- A stepper motor in a satellite's focus drive turns a bronze gear nut through this part.
- The motor moves 15° a step; the nut must turn 3.75°.
- The nut's gear has 100 teeth of module 0.5 and 20° pressure angle. It is 5 wide and lies 13 to 18 in front of the motor's mounting face.
- Motor shaft: 4.00 round, no flat, ending 19 in front of that face. The motor is closed behind, so the shaft can't be backed up from there.
- Motor and pinion are fitted together through a hole of 16.
- Tooth load is under 2 N. It runs slowly in vacuum, where oil is unwelcome.
- One a year.

A quarter of the motor's angle means a quarter of the nut's teeth: 25, at module 0.5. The tips then measure 13.5 across, which passes the 16 mm hole.

I turn the blank from 303 stainless, ream it and hob the teeth. Steel against the nut's bronze is a sound pair for dry molybdenum disulphide, and 303 cuts cleanly at this size.

The face is 7 wide, flush with the shaft's end. It overlaps the 5 mm gear by 1 at each side, so small errors in axial position don't narrow the contact. The teeth are thinned by 0.03 to leave backlash.

With so little torque, no key or set screw is needed. But a press fit, with a bore of 3.98, is too tight for this motor: 0.02 of interference makes the 303 yield and grip with some 200 MPa over 88 mm², so even at a friction of 0.1 it takes nearly 2 kN to press on, all of it through the motor's small bearings. So the bore is 4.02, to slip on and be bonded with low-outgassing epoxy. The teeth's 12.5 N mm then shears the bond by only 0.07 MPa.

The part in CadQuery (millimetres):

```python
"""Pinion. Z = 0 is the end flush with the shaft's end, 19 in front of the motor's mounting face; Z runs toward the motor."""

import math
import cadquery as cq


def sin(degrees):
    return math.sin(math.radians(degrees))


def cos(degrees):
    return math.cos(math.radians(degrees))


def tan(degrees):
    return math.tan(math.radians(degrees))


def polar(radius, degrees):
    return radius * cos(degrees), radius * sin(degrees)


MODULE = 0.5
TEETH = (25, 100)
BACKLASH, PINION_W = 0.03, 7


def gear_outline(teeth):
    """Involute teeth of 20 degrees, one of them on +x."""
    pitch = MODULE * teeth / 2
    base, root, tip = pitch * cos(20), pitch - 1.25 * MODULE, pitch + MODULE

    def half_tooth(r):
        roll = math.acos(min(base / r, 1))
        return math.degrees((math.pi * MODULE / 2 - BACKLASH) / (2 * pitch) + tan(20) - math.radians(20) - math.tan(roll) + roll)

    radii = [root, max(base, pitch - MODULE / 2), pitch, tip]
    return [polar(r, 360 * k / teeth + side * half_tooth(r)) for k in range(teeth) for side in (-1, 1) for r in radii[::-side]]


def make_pinion():
    return (
        cq.Workplane("XY")
        .polyline(gear_outline(TEETH[0]))
        .close()
        .moveTo(0, 0)
        .circle(2.01)  # slips on the motor's shaft of 4, and is bonded
        .extrude(PINION_W)
    )


result = make_pinion()
```
